Floor of a spindle housing, used on a sliding stock and on a fixed one. Datum: underside z = 0, spindle line x = 0, outboard face y = 0, in mm.

- Below: four carriages centred at x ±134, y 45 and 300. Each has M4 threads, 5 deep, on a 26 x 26 square. The fixed stock has two aluminium risers there instead, 50.8 wide, with M4 threads 10 deep in the same places.
- Also below: a 30 mm rod joint, its axis at z -10.2, from y 278 to 324. Its lug has M8 at x ±20, y 265.
- Three 11 mm air fittings rise at x -66, -44, -22, y 22, from a block with M5 at x -86 and -2.
- Above: two corner cleats, M8 at x ±131.9, y 183 and 270, with 6 mm dowels at y 167 and 318.
- Side plates' lips start at x ±166.6. The front plate's inner face is at y 328.6, with M8 at x ±60.
- A small valve stands on top: M4 at (111, 7) and (99, 61).
- Also on top: an earth terminal on bare metal, M6 at (-95, 275). A pressure switch below sends its 4 mm cable up at (-66, 125).
- Thrust: 754 N along y at z 375.
- 24 a year.

One plate serves both stocks, so the shop keeps one program, and the fixed stock leaves a few openings unused. It is 6061, 333 x 328.6 x 25.4 mm, milled from both faces on a vacuum table, then stood on edge against an angle plate for the two M8 holes in the front edge. The thickness gives the M8 threads in the front edge almost 9 mm of metal on each side.

The M4 screws sit in counterbores that leave 12 mm under the head. An M4 x 16 then enters the carriage by 4 mm of its 5. On the fixed stock an M4 x 20 enters the riser by 8 mm of its 10. Thrust lifts one end with 754 x 385 / 255 = 1.14 kN, or 142 N on each of eight screws.

The rod joint's top stands 4.8 mm above the underside, so a 6 mm deep pocket clears it. A 66 x 20 mm slot passes the three air fittings. Dowel holes fix the cleats, which in turn carry the housing's upright plates.

CAD program (build123d, mm):

```python
"""Base plate. Here z = 0 is the spindle line, and the underside, the brief's datum, lies at z = -375."""

import math
from typing import NamedTuple
from build123d import *

Y = Vector(0, 1, 0)
Z = Vector(0, 0, 1)
LOW = (Align.CENTER, Align.CENTER, Align.MIN)
CUT = Mode.SUBTRACT
G18, G14 = 9.73, 13.16  # ISO 228 pipe threads G1/8 and G1/4
PITCH = {3: 0.5, 4: 0.7, 5: 0.8, 6: 1, 8: 1.25, 10: 1.5, 12: 1.75, 16: 2, 24: 1.5, G18: 0.907, G14: 1.337}
CLEARANCE = {3: 3.4, 4: 4.5, 5: 5.5, 6: 6.6, 8: 9, 10: 11}
COUNTERBORE = {3: 6.5, 4: 8.2, 5: 9.8, 6: 11, 8: 15}
SINK = 2.24  # ISO 10642 head diameter over thread diameter
CAP = "ISO4762"
FLUSH = "ISO10642"
INCH = 25.4
TIGHT = 0.02
DOWEL = (6, 20)  # ISO 2338
DOWEL_FITS = (DOWEL[0] - TIGHT, DOWEL[0] + TIGHT)


class Guide(NamedTuple):
    """A profile rail and its ball carriage."""
    width: float
    height: float
    waist: float
    pitch: float
    screw: int
    seat: float  # of the rail's screws, above its underside
    top: float  # of the carriage, above the rail's underside
    block: tuple  # length over the wipers, length of the steel, width
    holes: tuple  # pitch along, pitch across, thread depth


GUIDE = Guide(15, 15, 11, 60, 4, 9.7, 28, (61.4, 39.4, 34), (26, 26, 5))


class Bolts(NamedTuple):
    """One screwed joint, from which the plate takes its holes."""
    name: str
    d: int
    length: float
    grip: float  # from under the head to the tapped piece
    way: Vector  # the way the screws point
    seats: list  # where the heads bear
    sunk: float = 0  # depth of the counterbore
    head: str = CAP
    washer: float = 0  # its thickness

    def moved(self, frame):
        return self._replace(way=toward(frame, self.way), seats=[spot(frame, s) for s in self.seats])


class Dowels(NamedTuple):
    """Pins that locate two pieces: pressed into the first, a slip fit in the second."""
    name: str
    way: Vector  # from the first piece into the second
    places: list  # on the face between them


def spot(frame, point):
    return (frame * Pos(Vector(point))).position


def toward(frame, way):
    return spot(frame, way) - frame.position


def aim(at, way):
    return Plane(origin=at, z_dir=way).location


def grid(xs, ys, zs):
    return [Vector(x, y, z) for x in xs for y in ys for z in zs]


def about(middle, half):
    return (middle - half, middle + half)


def row(first, pitch, count):
    return [first + pitch * k for k in range(count)]


def pairs(middles, pitch):
    return [v for m in middles for v in about(m, pitch / 2)]


RAIL_X = about(0, 134)
STOCK_W = 340
STOCK_L = 354
STOCK_LOW = -375
LIP = 3.4  # the side plates hide the edges of top, base and front
OUTER = STOCK_W / 2
INNER, LIP_X = OUTER - INCH, OUTER - LIP
FLOOR = STOCK_LOW + INCH
FRONT_Y = STOCK_L - INCH
PLATE_X = about(0, LIP_X - 0.1)
EDGE_X = about(0, (INNER + LIP_X) / 2)
BLOCK_Y = (45, 300)
CLEAT_X = INNER - INCH / 2
VALVE_AT = Pos(105, 34, FLOOR) * Rot(0, 0, 90)  # clear of the spindle's drive belt, so that the valve lifts out at the top
VALVE_T = 22
STOCK_EARTH = Pos(-95, 275, FLOOR) * Rot(0, 0, -90)
PORT_X = row(-66, 22, 3)
PORT_Y = 22
PRESSURE_CABLE = Vector(PORT_X[0], 125, FLOOR)
FLOAT = (30, 40, 18)
FLOAT_POCKET = (40, 6)
FLOAT_Y = FRONT_Y - 11 - FLOAT[1]
LUG_Y = (FLOAT_Y - INCH, FLOAT_Y)
VALVE_BOLTS = Bolts("Valve screw", 4, 30, VALVE_T, -Z, [Vector(-27, -6, VALVE_T), Vector(27, 6, VALVE_T)])
EARTH_BOLTS = Bolts("Earth screw", 6, 12, 1.7, -Z, [Z * 1.7])  # through a toothed washer and a ring terminal, into bare metal
BASE_BOLTS = Bolts("Base screw", 4, 16, 12, -Z, grid(pairs(RAIL_X, GUIDE.holes[1]), pairs(BLOCK_Y, GUIDE.holes[0]), [STOCK_LOW + 12]), INCH - 12)
LUG_BOLTS = Bolts("Lug screw", 8, 30, 16, -Z, grid(about(0, 20), [sum(LUG_Y) / 2], [STOCK_LOW + 16]), INCH - 16)
PORT_BOLTS = Bolts("Port block screw", 5, 25, 16, -Z, grid(about(PORT_X[1], 42), [PORT_Y], [STOCK_LOW + 16]), INCH - 16)
CLEAT_BOLTS = Bolts("Cleat screw", 8, 40, INCH, -Z, grid(about(0, CLEAT_X), (183, 270), [FLOOR + INCH]))
FRONT_BOLTS = Bolts("Front screw", 8, 30, 16, -Y, [*grid(EDGE_X, [FRONT_Y + 16], row(-305, 135, 4)),
                                                   *grid(about(0, 60), [FRONT_Y + 16], [FLOOR - INCH / 2])], INCH - 16)
CLEAT_DOWELS = Dowels("Cleat dowel", Z, grid(about(0, CLEAT_X), (167, 318), [FLOOR]))


def block(xs, ys, zs, mode=Mode.ADD):
    with Locations((sum(xs) / 2, sum(ys) / 2, sum(zs) / 2)):
        Box(*(abs(b - a) for a, b in (xs, ys, zs)), mode=mode)


def rods(d, starts, way, length, mode=Mode.ADD):
    with Locations(*[aim(s, way) for s in starts]):
        Cylinder(d / 2, length, align=LOW, mode=mode)


def holes(d, starts, way, depth):
    rods(d, starts, way, depth, CUT)


def tap_drill(d, pitch=None):
    return round(d - (pitch or PITCH[d]) + 0.01, 1)


def threads(d, starts, way, depth, pitch=None):
    """Blind tapped holes: the thread, and the tap drill two pitches deeper."""
    holes(d, starts, way, depth)
    holes(tap_drill(d, pitch), starts, way, depth + 2 * (pitch or PITCH[d]))


def clear(bolts):
    """The holes that a joint's screws pass through, with their counterbores or countersinks."""
    holes(CLEARANCE[bolts.d], bolts.seats, bolts.way, bolts.grip)
    if bolts.sunk:
        floors = [Vector(s) + bolts.way * bolts.washer for s in bolts.seats]
        holes(2 * bolts.d + 1 if bolts.washer else COUNTERBORE[bolts.d], floors, -bolts.way, bolts.sunk + bolts.washer)
    if bolts.head == FLUSH:
        with Locations(*[aim(s, bolts.way) for s in bolts.seats]):
            Cone(SINK * bolts.d / 2, 0, SINK * bolts.d / 2, align=LOW, mode=CUT)


def tap(bolts, through=0):
    """The tapped holes of a joint: blind, or through a plate of that thickness."""
    starts = [Vector(s) + bolts.way * bolts.grip for s in bolts.seats]
    if through:
        holes(bolts.d, starts, bolts.way, through)
    else:
        threads(bolts.d, starts, bolts.way, math.ceil(bolts.length - bolts.grip + 1.6 * PITCH[bolts.d]))


def press_holes(dowels):
    holes(DOWEL_FITS[0], dowels.places, -dowels.way, DOWEL[1] / 2 + 2)


def panel(plane, us, vs, r=0):
    with BuildSketch(plane) as sketch:
        with Locations((sum(us) / 2, sum(vs) / 2)):
            Rectangle(us[1] - us[0], vs[1] - vs[0])
        if r:
            fillet(sketch.vertices(), r)
    return sketch.sketch


def slots(plane, centres, length, width, turn=0):
    with BuildSketch(plane) as sketch:
        with Locations(*centres):
            SlotOverall(length, width, rotation=turn)
    return sketch.sketch


with BuildPart() as part:
    block(PLATE_X, (0, FRONT_Y), (STOCK_LOW, FLOOR))
    extrude(slots(Plane.XY.offset(STOCK_LOW), [(PORT_X[1], PORT_Y)], 66, 20), INCH, mode=CUT)  # for the air fittings
    extrude(panel(Plane.XY.offset(STOCK_LOW), about(0, FLOAT_POCKET[0] / 2), (FLOAT_Y - 6, FRONT_Y - 4), 7.5), FLOAT_POCKET[1], mode=CUT)
    holes(9, [PRESSURE_CABLE], -Z, INCH)
    for bolts in (BASE_BOLTS, LUG_BOLTS, PORT_BOLTS):
        clear(bolts)
    for bolts in (CLEAT_BOLTS, FRONT_BOLTS, EARTH_BOLTS.moved(STOCK_EARTH), VALVE_BOLTS.moved(VALVE_AT)):
        tap(bolts)
    press_holes(CLEAT_DOWELS)

result = part.part
```
